- Joins the ends of 22 copper bars in an induction motor's rotor, so that current can pass from bar to bar. One at each end; 400 a year.
- Bars: 2.4 mm diameter on a 26 mm circle, standing 6 mm out of the core.
- Shaft seat: 18.030 ±0.003 mm. The ring must stay tight on it when hot.
- The rotor turns in a 30.5 mm bore and is drawn through it for service.
- Two poles, up to 30,000 rpm, up to 110 °C.
- The joints must carry current and spin load for life.

With 22 bars and two poles the ring carries 1 / (2 sin(180°/22)) = 3.5 times a bar's current. A bar has 4.5 mm² of copper, so the ring wants 16 mm² for the same current density. At 30 mm outside, 18 mm bore and 6 mm height it has 36 mm², and 21 mm² where a hole crosses it.

The material is CuCr1Zr, which conducts well and is stronger than pure copper. At 47 m/s the rim's spin stress is about 8,900 × 47² = 20 MPa, before the holes raise it locally.

The ring is turned from bar and drilled, with no casting die. The holes are 2.5 mm, which leaves 0.05 mm round each bar for brazing filler. That keeps 0.75 mm of copper outside them. The bore is finished to 18.00 mm after brazing, for a 0.03 mm shrink on the shaft.

The model, in CadQuery:

```python
"""End ring."""

import cadquery as cq

ROTOR_D = 30
ROTOR_BORE = 18
BARS, BAR_CIRCLE = 22, 26  # 22 bars suit 18 slots and two poles without skew
BAR_HOLE = 2.5
END_RING_H = 6
EDGE = 0.2

end_ring = (
    cq.Workplane("XY")
    .circle(ROTOR_D / 2)
    .circle(ROTOR_BORE / 2)
    .extrude(END_RING_H)
    .edges("%CIRCLE")
    .chamfer(EDGE)
    .faces(">Z")
    .workplane(origin=(0, 0, 0))
    .polarArray(BAR_CIRCLE / 2, 0, 360, BARS)
    .hole(BAR_HOLE)
)

result = end_ring
```
